Sunshine would heat the thermal camera's pod on an inspection robot, so the pod needs a shade that also keeps drips off its window; 200 are made a year. The pod is an octagon 98 mm wide and 102 mm high with its corners cut by 26 mm, and from the tilt axis it reaches 85 mm back and 93 mm forward; its outer wall has M3 threads at 52 mm behind and 48 mm ahead of the axis, 7 mm above it. The 45 mm window sits in the middle of the front and its view must stay free, and the shade tilts with the pod from 32 degrees down to 92 up above a roof 111 mm below the axis.

A shade works by the air under it, so the hood touches the pod only at its outer wall. It is 1.5 mm 5052, laser cut and bent three times: a flat top, a slope on each side that follows the pod's corners, and one skirt that takes the two screws.

There is 7.5 mm of air over the pod's top and 6 mm over its slopes. On the inner side the sheet simply ends, which leaves that gap open.

The hood reaches 109 mm forward, 16 mm past the window's face. Its edge is 36 mm above the window's rim, so it only comes into sight at more than 65 degrees from straight ahead. At the back it ends 90 mm from the axis and clears the roof when the pod looks up. The skirt's front edge is raked back.

The model, in OpenSCAD:

```openscad
// Left sun hood.

$fn = 96;

POD_W = 98;
HOOD_T = 1.5;
HOOD_TOP = 60;
HOOD_EDGE = -8;
HOOD_REAR = -90;
HOOD_FRONT = 109;
HOOD_SCREW_XS = [-52, 48];
HOOD_SCREW_Z = 7;
CLEAR_3 = 3.4;
BEND_R = 2;  // inside radius of the bends
eps = 0.01;

y = POD_W / 2;
top = HOOD_TOP - HOOD_T;
flat = 24;

function arc(c, r, from, to, steps = 12) =
    [for (i = [0:steps])
        let (a = from + (to - from) * i / steps)
        c + r * [cos(a), sin(a)]];

// One face of the bent sheet, at a distance t outside its inner face.
function face(t) =
    let (r = BEND_R + t, s = BEND_R * tan(22.5))
    concat(
        [[-y + 3, top - y + 3 + flat] + t * [cos(135), sin(135)]],
        arc([-flat + s, top - BEND_R], r, 135, 90),
        arc([flat - s, top - BEND_R], r, 90, 45),
        arc([y - BEND_R, top - y + flat - s], r, 45, 0),
        [[y + t, HOOD_EDGE]]
    );

function reversed(points) = [for (i = [len(points) - 1:-1:0]) points[i]];

// The section of bent sheet.
module folded() {
    polygon(concat(face(0), reversed(face(HOOD_T))));
}

// The raked front edge, seen from the side.
module front_cut() {
    rotate([90, 0, 0])
        linear_extrude(2 * (y + 3), center = true)
            polygon([
                [HOOD_FRONT - 17 - eps / 3, HOOD_EDGE - eps],
                [HOOD_FRONT + eps, HOOD_EDGE - eps],
                [HOOD_FRONT + eps, HOOD_TOP - 2 + 6 * eps],
                [HOOD_FRONT - 5, 28]
            ]);
}

module holes() {
    for (x = HOOD_SCREW_XS)
        translate([x, y - eps, HOOD_SCREW_Z])
            rotate([-90, 0, 0])
                cylinder(d = CLEAR_3, h = HOOD_T + 2 * eps);
}

difference() {
    translate([HOOD_REAR, 0, 0])
        rotate([90, 0, 90])
            linear_extrude(HOOD_FRONT - HOOD_REAR)
                folded();
    front_cut();
    holes();
}
```
